The linear motor in a robot's leg has a steel cup with a magnet and a pole piece inside. A coil slides round them with only 0.35 mm of air. This part keeps both in the middle. Datum: the inside of the cup's floor, z toward the mouth; mm.

- The floor has a reamed hole of 6.00, 7 deep. The cup's bore is 25.5, and its mouth is at z 66.
- Magnet: a tube 19 across, 6.1 bore, from z 0 to z 50.
- Pole piece: bore 6.00, from z 50 to z 66. An M4 × 8 button-head screw seats in it at z 63.5 and must pull it against the magnet.
- The magnet pulls hard toward the steel while it is slid in, and has to be led all the way.
- The part must not carry magnetic flux.
- Jerks of about 35 N along the axis; up to 50 °C.
- Two a year.

A magnetic pin would short the magnet through its own bore, so this is 303 stainless steel. Bar is sawn to length, faced, tapped, and ground on both diameters in one setting, so that the seat and the guiding length run true to each other.

The seat is 6.02 mm over 7 mm, a press fit in the cup's floor. The rest is 5.98 mm. The pole piece can then sit at most 0.01 mm off centre, little against 0.35 mm of air.

The pin is 70 mm long and ends at z 63, half a millimetre short of the screw's seat. The screw therefore pulls on the pole piece and does not bottom on the pin. The M4 thread is 9 mm deep, of which the screw uses 7.5 mm. A 0.3 mm chamfer at each end leads the parts on.

The pin alone does not lead the magnet all the way: it ends 3 mm inside the cup's mouth, and the steel rim would pull the magnet aside before it reaches the pin. So before the magnet goes in, a brass guide rod 5.9 mm across is screwed into the pin's thread. It is 80 mm long, of which 8 mm are its M4 end, and stands 69 mm out of the mouth: the 50 mm magnet is wholly on the rod before it meets the rim. The rod comes out when the pole piece is on, and makes room for the screw. It is an assembly tool, turned once and kept for every cup.

The part in build123d (millimetres):

```python
"""Core pin. Non-magnetic pin in the housing's floor: it leads magnet and pole piece down the bore, and keeps them in its middle. The origin is its free end, at the brief's z 63, and Z points toward the floor, opposite to the brief's."""

from build123d import *

EDGE = 0.3
CORE_D, CORE_L, CORE_SEAT, CORE_FIT = 6, 70, 7, 0.02  # the pin is so much over its reamed hole in the housing, and under that in the pole piece
CORE_TAP_DEPTH = 9
CORE_DRILL_DEPTH = 11.5
UP = (Align.CENTER, Align.CENTER, Align.MIN)
DOWN = (Align.CENTER, Align.CENTER, Align.MAX)


def circles(part, diameter, z):
    return [e for e in part.edges().filter_by(GeomType.CIRCLE) if abs(2 * e.radius - diameter) < 0.01 and abs(e.arc_center.Z - z) < 0.01 and abs(e.normal().Z) > 0.99]


with BuildPart() as pin:
    Cylinder((CORE_D - CORE_FIT) / 2, CORE_L, align=UP)
    with Locations((0, 0, CORE_L)):
        Cylinder((CORE_D + CORE_FIT) / 2, CORE_SEAT, align=DOWN)
    chamfer(circles(pin, CORE_D - CORE_FIT, 0) + circles(pin, CORE_D + CORE_FIT, CORE_L), EDGE)
    # the thread holds the guide rod while magnet and pole piece go in, and then the pole piece's screw
    Cylinder(4 / 2, CORE_TAP_DEPTH, align=UP, mode=Mode.SUBTRACT)
    Cylinder(3.3 / 2, CORE_DRILL_DEPTH, align=UP, mode=Mode.SUBTRACT)

result = pin.part
```
